At the rear of a robot joint, two magnetic rings turn side by side under one circuit board: one with the motor, one with the output. Design the hub that carries the motor's ring and steadies the output's tube.

All distances run backward from the shoulder on the motor shaft.
- Shaft end: 18.96 mm across, 7 mm long.
- Brake: stands still round the hub, bore 32 mm, rear face at 10.5 mm.
- Tube bearing: sealed, 15 × 21 × 4 mm, front face at 7.5 mm.
- Motor's ring: bore 33 mm, outside 46 mm, front face at 12.1 mm.
- Output's ring: outside 30 mm, front face also at 12.1 mm. It turns with the tube, a hundred times slower.

The shaft runs at 3000 rpm. Grease from the gear in front must not get past. 600 a year.

The hub sits close to two magnetic rings, so it is aluminium, which leaves their fields alone. It is turned in two set-ups.

The body is 31 mm across and runs in the brake's 32 mm bore with 0.5 mm of air. Its 19 mm bore is bonded on the shaft end, with 0.04 mm for the glue. Behind it a seat of 21.02 mm takes the tube's bearing against a shoulder at 7.5 mm, 0.5 mm past the shaft's end. The sealed bearing closes the gap between tube and hub, so grease stops there.

The motor's ring stands on a 46 mm flange. Only 1.6 mm lies between brake and ring, so the flange is 1.2 mm thick and clears the brake by 0.4 mm. A rim of 32.96 mm, 1 mm high, centres the ring. Inside, the rim is 31 mm, so the output's ring turns in it with 0.5 mm to spare.

CAD program (OpenSCAD, mm):

```openscad
// Large encoder hub. The shoulder on the motor shaft lies at z = -92.5, and backward is -z.

$fn = 96;

ring_w = 14;
spline_w = 10;
cup_l = 22;
hub_seat = 19;
front = [30, 42, 7];
rear = [25, 37, 7];
steady = [15, 21, 4];
stack = 13;
winding = 5.5;
shield_t = 4;
brake = [72, 14];
rings = [30, 46];
GLUE_PLAY = 0.04;

cup_z = -ring_w - 1;
spline_z = cup_z - cup_l;
motor_z = spline_z - spline_w;
front_z = motor_z - 2.5;
wall_z = front_z - front[2];
stack_z = wall_z - 1 - winding;
shield_z = stack_z - stack - winding - 3.5;
brake_z = shield_z - shield_t;
encoder_z = brake_z - brake[1];
hub_z = brake_z - 3.5;
steady_z = encoder_z + steady[2] - 1;

function point(p) = [p[0] / 2, p[1]];

// The point at distance d from p towards q.
function towards(p, q, d) = p + (q - p) / norm(q - p) * d;

// The corners of a profile of [diameter, z] or [diameter, z, chamfer], as [radius, z].
function broken(profile) = let (n = len(profile)) [
    for (k = [0 : n - 1])
        let (p = point(profile[k]))
        if (len(profile[k]) > 2)
            each [for (j = [k + n - 1, k + 1]) towards(p, point(profile[j % n]), profile[k][2])]
        else
            p
];

// On the rotor shaft's end. It carries the motor's encoder ring, and the sealed bearing
// that steadies the cable tube and shuts in the reducer's grease.
module encoder_hub() {
    body = rear[0] + 6;
    pilot = rings[0] + 3 - GLUE_PLAY;
    seat = steady[1] + 0.02;
    face = encoder_z - 1.6;

    rotate_extrude()
        polygon(broken([
            [hub_seat, hub_z, 0.3],
            [body, hub_z, 0.3],
            [body, encoder_z - 0.4],
            [rings[1], encoder_z - 0.4],
            [rings[1], face],
            [pilot, face],
            [pilot, face - 1, 0.3],
            [rings[0] + 1, face - 1],
            [rings[0] + 1, face + 0.5],
            [seat, face + 0.5, 0.3],
            [seat, steady_z],
            [hub_seat, steady_z]
        ]));
}

encoder_hub();
```
